Three status lamps on a circuit board shine through the top of a small cleaning robot. This part brings the light of one lamp to the surface.

Requirements:
- Fits a 5.2 mm round hole in a 2 mm thick housing; the next hole is 11 mm away.
- The board lies parallel, 6 mm under the housing's inner face, with the lamp on the hole's axis.
- Held between board and housing alone; it must not fall out either way.
- The outside is wiped often, so no edge may catch a cloth.
- 150,000 a year.

PC passes the light and stands up to wiping. With 150,000 a year it is moulded, in a polished tool, and gated on the skirt where nobody sees it.

The tip is 5 mm across, 0.1 mm clear all round in its hole. It rises 0.3 mm above the housing, and a 0.8 mm round on its edge lets the cloth slide over.

Below the hole the part widens to a skirt of about 7 mm. Its shoulder lies under the housing and its foot stands on the board, exactly 6 mm apart, so the lens is trapped with no screw or glue. Neighbours at 11 mm still have almost 4 mm between them.

The skirt is hollow, 4.6 mm wide at the foot, and takes in the lamp. Above it the tip is solid for 3.6 mm and carries the light out.

The part in FreeCAD (millimetres):

```python
"""Lens, upright on the z axis. Heights are the robot's: the board's face is at z = 57, the housing's inner face at 63 and its outer face at 65."""

import FreeCAD as App
import Part
from FreeCAD import Vector

Z_TOP = 65
LENS_D = 5
WALL = 2
Z_CEILING = Z_TOP - WALL
BOARD_T = 1.6
Z_PANEL = 55.4


def turned(points):
    """Revolves a section of (r, z) about the z axis."""
    corners = [Vector(r, 0, z) for r, z in points]
    face = Part.Face(Part.makePolygon(corners + corners[:1]))
    return face.revolve(Vector(0, 0, 0), Vector(0, 0, 1), 360)


r, foot = LENS_D / 2, Z_PANEL + BOARD_T
lens = turned([(0, Z_CEILING - 1.3), (r - 0.3, Z_CEILING - 1.3), (r - 0.2, foot), (r + 1.1, foot), (r + 1, Z_CEILING), (r, Z_CEILING), (r - 0.04, Z_TOP + 0.3), (0, Z_TOP + 0.3)])
rim = [e for e in lens.Edges if e.CenterOfMass.z > Z_TOP]
lens = lens.makeFillet(0.8, rim)

result = lens
Part.show(result)
```
